The hip hinge of a bed-top leg exerciser rides on a frame that a carer slides out of the base to suit the leg, and this is the frame's near side, 300 a year. It slides in a level tube with a 12.3 mm mouth, 130 mm from the machine's middle plane, while the hinge line, square to the tube, moves from 87 to 623 mm beyond that mouth; another rod in the same tube leaves it 685 mm from the hinge line. On the hinge line it carries a bush of 12.2 mm bore whose flange begins 18.5 mm from the tube's axis, and meets the far side end to end at the middle plane on an M6 stud; an M3 stop screw 10 mm inside the mouth reaches 1 mm into it, a clamping knob with a 3.8 mm tip stands opposite at 18 mm, leaning 40 degrees outward from upright, and the drive can bend it with 64 N m.

The 12.3 mm mouth sets a 12 mm solid rod, so strength has to come from the steel. A moment of 64 N m gives 64,000 / 170 = 377 MPa even without notches, which is past the yield of S355. I use 42CrMo4, bent soft, then tempered to yield at about 850 MPa, straightened and chromed.

One right-angle bend of 18 mm centreline radius ends just before the bush's flange. The sliding leg is 680 mm long, which keeps 57 mm in the tube at full reach and clears the other rod when closed. The short leg ends at the middle plane with an M6 thread 14 mm deep.

A track 4 mm wide and 1.2 mm deep takes the stop screw and ends the travel both ways. On the opposite side, 34 shallow holes of 4 mm at 15 mm pitch receive the knob's tip, so the longer settings don't rest on friction alone.

The part in OpenSCAD (millimetres):

```openscad
// Pull-out arm. The origin is where the tube's axis meets the hinge line; x runs into the tube, y to the middle plane and z up.
// HIP_AT and BASE_ENDS are places in the machine with the hinge line 117 mm beyond the mouth, and PULL_OUT counts from there.

$fn = 96;
eps = 0.01;

HIP_AT = [-97, 21.5];
ROD_D = 12;
ROD_BEND_R = 18;
PITCH = 1;  // M6
BASE_Y = 130;
BASE_ENDS = [20, 760];
COLLAR_KNOB = 18;
KNOB_LEAN = 40;
PULL_ARM_L = 680;
ARM_TAP = 14;
PULL_OUT = [-30, 506];
TRACK_W = 4;
TRACK_DEPTH = 1.2;
COLLAR_STOP = 10;
INDEX_D = 4;
INDEX_PITCH = 15;
INDEX_DEPTH = 1.6;

// A flat-bottomed hole down from the origin.
module sink(d, depth) {
    translate([0, 0, -depth])
        cylinder(d = d, h = depth + eps);
}

// A blind tapped hole down from the origin, with its core hole.
module tapped(size, depth) {
    sink(size, depth);
    sink(size - PITCH, depth + 2 * PITCH);
}

// A rod along x and y, with its bend at the origin.
module bent_rod(x_end, y_end) {
    translate([ROD_BEND_R - eps, 0, 0])
        rotate([0, 90, 0])
            cylinder(d = ROD_D, h = x_end - ROD_BEND_R + eps);
    translate([ROD_BEND_R, ROD_BEND_R, 0])
        rotate([0, 0, 180])
            rotate_extrude(angle = 90)
                translate([ROD_BEND_R, 0])
                    circle(d = ROD_D);
    translate([0, y_end, 0])
        rotate([90, 0, 0])
            cylinder(d = ROD_D, h = y_end - ROD_BEND_R + eps);
}

// The centres of a track's round ends, for a stop screw that stands at this place along the slider.
function track_ends(at, travel) =
    let (play = (TRACK_W - 3) / 2)
    [at + travel[0] + play, at + travel[1] - play];

// A groove down from the origin's plane, along x.
module track(ends) {
    hull()
        for (x = ends)
            translate([x, 0, 0])
                sink(TRACK_W, TRACK_DEPTH);
}

// Their places along the slider, for a knob that stands at this place; the first is the longest setting.
function index_holes(at, travel) =
    [for (out = [travel[1] : -INDEX_PITCH : INDEX_D]) at + out];

PULL_TRACK = track_ends(BASE_ENDS[0] + COLLAR_STOP - HIP_AT[0], PULL_OUT);

// Two arms meet in the middle on an M6 stud, once the hinge is threaded on.
module tapped_arm() {
    difference() {
        bent_rod(PULL_ARM_L, BASE_Y);
        translate([0, BASE_Y, 0])
            rotate([-90, 0, 0])
                tapped(6, ARM_TAP);
    }
}

difference() {
    tapped_arm();
    rotate([180 + KNOB_LEAN, 0, 0])
        translate([0, 0, ROD_D / 2])
            track(PULL_TRACK);
    rotate([KNOB_LEAN, 0, 0])
        for (x = index_holes(BASE_ENDS[0] + COLLAR_KNOB - HIP_AT[0], PULL_OUT))
            translate([x, 0, ROD_D / 2])
                sink(INDEX_D, INDEX_DEPTH);
}
```
